On the handwheel of a hand mangle sits a wooden grip that spins in the user's palm. This part holds the grip to the wheel.

- The wheel is cast iron. Its boss for this part is 26 mm in diameter and 22.5 mm thick, open at the back, and may be drilled as needed.
- The grip is 130 mm long with a 14.5 mm bore, and about 25 mm across at its outer end. It must turn freely and not come off.
- The hand pulls with up to 200 N in any direction across the axis, at worst at the grip's outer end.
- The load reverses with every turn, for decades, and nobody will retighten anything.
- What the palm touches must be smooth.
- 400 a year, used indoors in damp air.

A hand at the far end bends the spindle with 200 N x 131 mm = 26 Nm. At 14 mm diameter, which runs freely in the grip's bore, that is 97 MPa, comfortable for S355.

A screwed end would work loose under reversing load, so the spindle is riveted. Riveting needs a thinner tail, and an 11 mm neck at the boss's face would see 200 MPa. I therefore carry the full diameter 16 mm into the boss, 0.02 mm tight, and neck down to 10.95 mm only behind that. The tail is closed into a 15 mm countersink at the back. S355 is soft enough to rivet cold.

The free length is 131 mm, which gives the grip 1 mm of end play. A domed head, 24 mm across and 7 mm thick, keeps it on without standing proud of the wood. The piece is turned from bar, tumbled smooth and blackened.

The model, in CadQuery:

```python
"""Grip spindle. As riveted; before that its shank is plain, and longer by the tail."""

import cadquery as cq

RUN = 0.05
CRANK_BOSS_H = 13
CRANK_BOSS_BACK = 9.5
GRIP_L = 130
SPINDLE_D, SPINDLE_HEAD, SPINDLE_CAP, SPINDLE_DOME = 14, 24, 7, 5
SOCKET_L, SOCKET_GRIP = 16, 0.02  # the spindle is driven into the boss at its full diameter
SHANK_D, TAIL_D, TAIL_H = 11, 15, 1.5  # and riveted into a countersink behind it
SHANK_L = CRANK_BOSS_H + CRANK_BOSS_BACK

SPINDLE_L = GRIP_L + 1

r, axle, shank, top = SPINDLE_HEAD / 2, (SPINDLE_D + SOCKET_GRIP) / 2, (SHANK_D - RUN) / 2, SPINDLE_L + SPINDLE_CAP
riveted = [
    (0, -SHANK_L - TAIL_H),
    (TAIL_D / 2 - 2 * TAIL_H, -SHANK_L - TAIL_H),
    (TAIL_D / 2, -SHANK_L),
    (shank, TAIL_D / 2 - shank - SHANK_L),
]

result = (
    cq.Workplane("XZ")
    .polyline([
        *riveted,
        (shank, -SOCKET_L),
        (axle - 0.3, -SOCKET_L),
        (axle, 1 - SOCKET_L),
        (axle, SPINDLE_L),
        (r, SPINDLE_L),
        (r, top),
        (0, top),
    ])
    .close()
    .revolve(360, (0, 0), (0, 1))
    .faces(">Z")
    .edges()
    .fillet(SPINDLE_DOME)
)
```
